Please design the lid that closes the gear case on a robot vacuum's left wheel arm. It also carries the arm's outer pivot.

Datum: the motor's axis on the case's open rim; x toward the wheel, z outward.
- The case is a row of round rooms, with 1.8 mm walls: radius 13.2 at (0, 0), 9.05 at (9.7, 5.6), 11.9 at (24.2, 8.2), 13.8 at (38.8, −0.9), 15.9 at (58, 0).
- Steel pins of 2 mm stand in the middle three and end at z 2.8. Their gears end at z −0.7.
- The wheel's nylon shaft, 8 mm, ends at (58, 0), z 2. It turns at 82 rpm and presses with up to 45 N.
- Holes for 2.2 mm screws: (−7.1, 14.6), (19, −8.5), (42.5, 16.5), (70.5, −14.5).
- The arm swings 26 degrees about the motor's axis, in an 8.3 mm seat from z 4.5 to 6.6, under about 30 N.

Grease inside, dust outside. 50,000 a year.

This lid is a bearing plate as much as a cover: it holds three pins, a shaft and a pivot in line. I mould it in PA6-GF30, which is stiff and stands grease, as a 2 mm plate that follows the case's outline.

A low lip drops into the rooms with 0.15 mm of play. It holds the grease, and its sloping side is its own lead-in. It doesn't centre the lid: the pins do, with only 0.05 mm round them in their bores.

The pins enter blind bores of 2.1 mm, chamfered so that all three find their way at once. Inside, 4.2 mm bosses stop 0.2 mm short of the gears and take their end thrust. Outside, small round bosses close the bores. A stock 14 mm pin may be 0.5 mm too long and end at z 3.3, so the bores go to z 3.4 and their bosses to z 4. In bores that ended at z 2.9, just past a nominal pin, it would hold the lid 0.4 mm open.

The shaft runs in a plain 8.2 mm bore. Between the chamfers of bore and shaft 1.4 mm of length bear, so 45/(8 × 1.4) = 4 MPa, which is modest at this slow speed; wear against the glass fibre is to be tested. If the bore went right through, the 0.1 mm round the shaft would let dust in and grease out. So an 11 mm boss closes the bore outside, with a 1 mm floor from z 2.3 to 3.3; that clears the shaft's end by 0.3 mm and the seat's wall by 1.2 mm.

The pivot is a hollow 8 mm stub with a wall of about 1.7 mm, so that it doesn't sink. Its shoulder stays 0.3 mm off the seat's wall.

The part in build123d (millimetres):

```python
"""Left arm lid. Here z starts at the face that the motor sits on: the case's open rim, the brief's z 0, is at z 12."""

from functools import cache
from math import acos, atan2, cos, degrees, dist, radians, sin
from build123d import *

DRAFT = 1
WALL = 2
SMALL_CLEAR = 2.4
LEAD_IN = 0.3
PINION_TEETH = 13
SHIFT = 0.3
FIRST, SECOND, THIRD = (0.5, 32), (0.6, 36), (0.7, 36)
WHEEL_GEAR = (0.7, 42)
CASE_DEPTH, CASE_WALL, GEAR_ROOM = 12, 1.8, 0.7
LEVEL_B = (7.2, 11.3)
PIN_LENGTH = 14
PIN_FLOOR = 0.8
PIN_BORE = 2.1
THRUST_BOSS = 4.2
AXLE_X = -10
PIVOT_X = 48
ARM_Y = 122
WHEEL_DROP = 26
WELL_Y = (100.5, 138.5)
TRUNNION = 8


def polar(r, angle, about=(0, 0)):
    return about[0] + r * cos(radians(angle)), about[1] + r * sin(radians(angle))


def disc(r, at=(0, 0)):
    return Face(Wire.make_circle(r, Plane((*at, 0))))


def discs(d, places):
    return [disc(d / 2, at) for at in places]


def polygon(points, r=0):
    turn = sum(a[0] * b[1] - a[1] * b[0] for a, b in zip(points, [*points[1:], points[0]]))
    face = Face(Wire.make_polygon([(*p, 0) for p in (points if turn > 0 else points[::-1])]))
    return face.fillet_2d(r, face.vertices()) if r else face


def rect(x0, x1, y0, y1, r=0, grow=0):
    (x0, x1), (y0, y1) = sorted((x0, x1)), sorted((y0, y1))
    return polygon([(x0 - grow, y0 - grow), (x1 + grow, y0 - grow), (x1 + grow, y1 + grow), (x0 - grow, y1 + grow)], r)


def bar(a, b, width):
    """A straight rib from a to b."""
    return Pos(*a) * Rot(0, 0, degrees(atan2(b[1] - a[1], b[0] - a[0]))) * rect(0, dist(a, b), -width / 2, width / 2)


def prisms(outlines, z0, z1, draft=DRAFT, on=Plane.XY):
    """Extrusions that have their outline at z0 and narrow toward z1 by the draft."""
    solids = []
    for outline in outlines if isinstance(outlines, list) else [outlines]:
        for face in outline.faces():
            solid = Solid.extrude(Pos(0, 0, z0) * face, (0, 0, z1 - z0))
            if draft:
                walls = [f for f in solid.faces() if abs(f.normal_at().Z) < 0.01]
                solid = solid.draft(walls, Plane((0, 0, z0), z_dir=(0, 0, z1 - z0)), draft)
            solids.append(on.location * solid)
    return solids


def pad(*sizes, **options):
    add(prisms(*sizes, **options))


def pocket(*sizes, **options):
    add(prisms(*sizes, **options), mode=Mode.SUBTRACT)


def bore(d, places, z0, z1, on=Plane.XY):
    pocket(discs(d, places), z0, z1, 0, on=on)


def lead_in(outlines, mouth, depth):
    """The chamfer at the mouth of holes; depth is signed the way that they go."""
    pocket(outlines, mouth + depth, mouth, -45)


def tip_radius(gear, shift=-SHIFT):
    return gear[0] * (gear[1] / 2 + 1 + shift)


def centres(gear, mate=PINION_TEETH):
    return gear[0] * (gear[1] + mate) / 2


def meeting(a, from_a, b, from_b, side):
    """The point at two distances from two points."""
    d = dist(a, b)
    return polar(from_a, degrees(atan2(b[1] - a[1], b[0] - a[0]) + side * acos((from_a**2 + d**2 - from_b**2) / (2 * from_a * d))), a)


def wheel_train():
    first = polar(centres(FIRST), 30)
    second, axle = polar(centres(SECOND), 10, first), (PIVOT_X - AXLE_X, 0)
    return [(0, 0), first, second, meeting(second, centres(THIRD), axle, centres(WHEEL_GEAR), -1), axle]


R_MOTOR_ROOM, FINGER_ANGLE = 12.5, 90 + WHEEL_DROP
STAGES = [tip_radius(gear) for gear in (FIRST, SECOND, THIRD)]
WHEEL_CASE = dict(shafts=wheel_train(), radii=[R_MOTOR_ROOM, *STAGES, tip_radius(WHEEL_GEAR)], ears=[polar(16.2, FINGER_ANGLE), (19, -8.5), (42.5, 16.5), (70.5, -14.5)], boss=6.2, holes=8.5, thread=3)


def nearest(case, at):
    return min(zip(case["shafts"], case["radii"]), key=lambda s: dist(s[0], at) - s[1])[0]


def case_outlines(case):
    rounds = [disc(r + GEAR_ROOM + CASE_WALL, at) for at, r in zip(case["shafts"], case["radii"])]
    return rounds + discs(5.6, case["ears"]) + [bar(at, nearest(case, at), 4.4) for at in case["ears"]]


def lid_features(case):
    pins = case["shafts"][1:-1]
    pad(case_outlines(case), CASE_DEPTH, CASE_DEPTH + WALL, 0)
    room = [(at, r + GEAR_ROOM - 0.15) for at, r in zip(case["shafts"], case["radii"])]
    pad([disc(r, at) for at, r in room], CASE_DEPTH, CASE_DEPTH - 0.45, 40)  # lip, which is its own lead-in
    pocket([disc(r - 1.2, at) for at, r in room], CASE_DEPTH, CASE_DEPTH - 1, 0)
    pad(discs(THRUST_BOSS, pins), CASE_DEPTH, LEVEL_B[1] + 0.2, 0)
    pad(discs(5, pins), CASE_DEPTH + WALL, PIN_FLOOR + PIN_LENGTH + 1.2, 0)
    bore(PIN_BORE, pins, LEVEL_B[1], PIN_FLOOR + PIN_LENGTH + 0.6)  # a stock pin may be 0.5 too long
    lead_in(discs(PIN_BORE, pins), LEVEL_B[1] + 0.2, 0.6)
    bore(SMALL_CLEAR, case["ears"], CASE_DEPTH - 1, CASE_DEPTH + WALL)


def trunnion(z0, shoulder, z1):
    """A hollow stub on the z axis, from z0."""
    pad(disc(TRUNNION / 2 + 1.5), z0, shoulder)
    pad(disc(TRUNNION / 2), shoulder, z1, 0)
    pocket(disc(2.3), z1, z0)


@cache
def make_left_arm_lid():
    with BuildPart() as lid:
        lid_features(WHEEL_CASE)
        trunnion(CASE_DEPTH + WALL, WELL_Y[1] - 0.3 - ARM_Y, WELL_Y[1] + WALL - ARM_Y)
        pad(discs(11, WHEEL_CASE["shafts"][-1:]), CASE_DEPTH + WALL, CASE_DEPTH + WALL + 1.3)  # closes the shaft's bore against dust
        bore(8.2, WHEEL_CASE["shafts"][-1:], CASE_DEPTH - 1, CASE_DEPTH + WALL + 0.3)
        lead_in(discs(8.2, WHEEL_CASE["shafts"][-1:]), CASE_DEPTH, LEAD_IN)
    return lid.part


result = make_left_arm_lid()
```
